- Carries the front half of a 20.4 kg reactor on a cabinet's floor plate and bonds its frame to that plate.
- Datum: the plate's surface, the reactor's centreline, and the vertical clamping face at the back of the foot.
- Three M6 clamp bolts in 8 mm sleeves cross the clamping face at 0 and ±92 mm, 24.5 mm up, under 20 mm washers.
- The foot bears on 25 mm wide straps that start 9.5 mm up. The core is 230 mm long.
- Cabinet bolts are M8 or M10, at either ±28.5 or ±60.5 mm, and 28 to 38 mm in front of the clamping face. Both patterns must fit.
- A tug on a cable can lift the foot with about 153 N when the bolts are 28 mm out, or 110 N when they are 38 mm out.
- The finished reactor is dipped in varnish and baked. The bond runs through the seats of the cabinet bolts, which must stay free of varnish.
- Dry cabinet air; 2,000 a year.

An angle bent from one 2.5 mm steel sheet does the job. Two thousand a year suits laser and press brake, with no die to pay for. The bent foot is plated, and its cabinet-bolt seats are masked before the reactor is dipped, so that the bolts bond it to the plate metal to metal.

The upright is 39 mm high, which holds the full 20 mm washers. Its three holes are 8.4 mm. The inside bend radius is 4 mm, so the back is flat from 6.5 mm up and the straps never ride on the curve.

The flange reaches 55 mm forward. On each side, one hooked slot, 13 mm wide, serves both bolt patterns: the inner leg is centred at 28.5 mm and the outer leg, open at the flange's edge, at 60.5 mm. In the inner leg a bolt can sit 20.5 to 39.5 mm from the clamping face. M8 bolts need wide washers. The slots start 14 mm from the back, 7.5 mm clear of the bend.

The tug bends the root with at most 153 × 28 = 4,280 Nmm. If only the 44 mm between the two slots carried it, that would be 93 MPa, far below the 355 MPa yield.

CAD program (build123d, mm):

```python
"""Front foot."""

from build123d import *

STRIP = 46
PITCH = 2 * STRIP
PHASES = (-PITCH, 0, PITCH)
YOKE_L = 2 * PITCH + STRIP
BOLT_HOLE = 8.4  # in yokes, straps and feet; it takes the bolt's sleeve
CORE_Z = 1.5  # the feet keep the laminations off the cabinet's plate
LOW_BOLT_Z = CORE_Z + STRIP / 2
FOOT_T, FOOT_R = 2.5, 4
FOOT_H, FOOT_W = 39, 55
HOOK_W = 13
HOOK_OUTER_X, HOOK_INNER_X = 67, 22
HOOK_BACK, HOOK_END = 14, 46  # from the back of the upright
HOOK_R, CORNER_R = 4, 1
ON_END = (Align.CENTER, Align.MIN)


def foot_plan(reach):
    """The foot from above, from the flange's edge to y = reach, with its two hooked slots."""
    with BuildSketch() as plan:
        with Locations((0, -FOOT_W)):
            Rectangle(YOKE_L, FOOT_W + reach, align=ON_END)
        with BuildSketch(mode=Mode.PRIVATE) as hook:
            with BuildLine():
                tongue, turn = -HOOK_BACK - HOOK_W, -HOOK_END + HOOK_W / 2
                path = Polyline((HOOK_INNER_X, turn), (HOOK_INNER_X, -HOOK_BACK), (HOOK_OUTER_X, -HOOK_BACK), (HOOK_OUTER_X, -FOOT_W),
                                (HOOK_OUTER_X - HOOK_W, -FOOT_W), (HOOK_OUTER_X - HOOK_W, tongue), (HOOK_INNER_X + HOOK_W, tongue), (HOOK_INNER_X + HOOK_W, turn))
                ThreePointArc(path @ 1, (HOOK_INNER_X + HOOK_W / 2, -HOOK_END), path @ 0)
            make_face()
            fillet(hook.vertices().group_by(Axis.Y)[-1], HOOK_R)
        add([hook.sketch, hook.sketch.mirror(Plane.YZ)], mode=Mode.SUBTRACT)
        fillet([v for v in plan.vertices() if round(v.Y, 3) in (-FOOT_W, tongue)], CORNER_R)
    return plan.sketch


with BuildPart() as foot:
    with BuildSketch(Plane.YZ):
        with BuildLine():
            FilletPolyline((-FOOT_W, 0), (0, 0), (0, FOOT_H), radius=FOOT_R + FOOT_T)
            FilletPolyline((-FOOT_W, FOOT_T), (-FOOT_T, FOOT_T), (-FOOT_T, FOOT_H), radius=FOOT_R)
            Line((-FOOT_W, 0), (-FOOT_W, FOOT_T))
            Line((0, FOOT_H), (-FOOT_T, FOOT_H))
        make_face()
    extrude(amount=YOKE_L / 2, both=True)
    extrude(foot_plan(0), amount=FOOT_H, dir=(0, 0, 1), mode=Mode.INTERSECT)
    with Locations([Location((x, 0, LOW_BOLT_Z), (90, 0, 0)) for x in PHASES]):
        Hole(BOLT_HOLE / 2)

result = foot.part
```
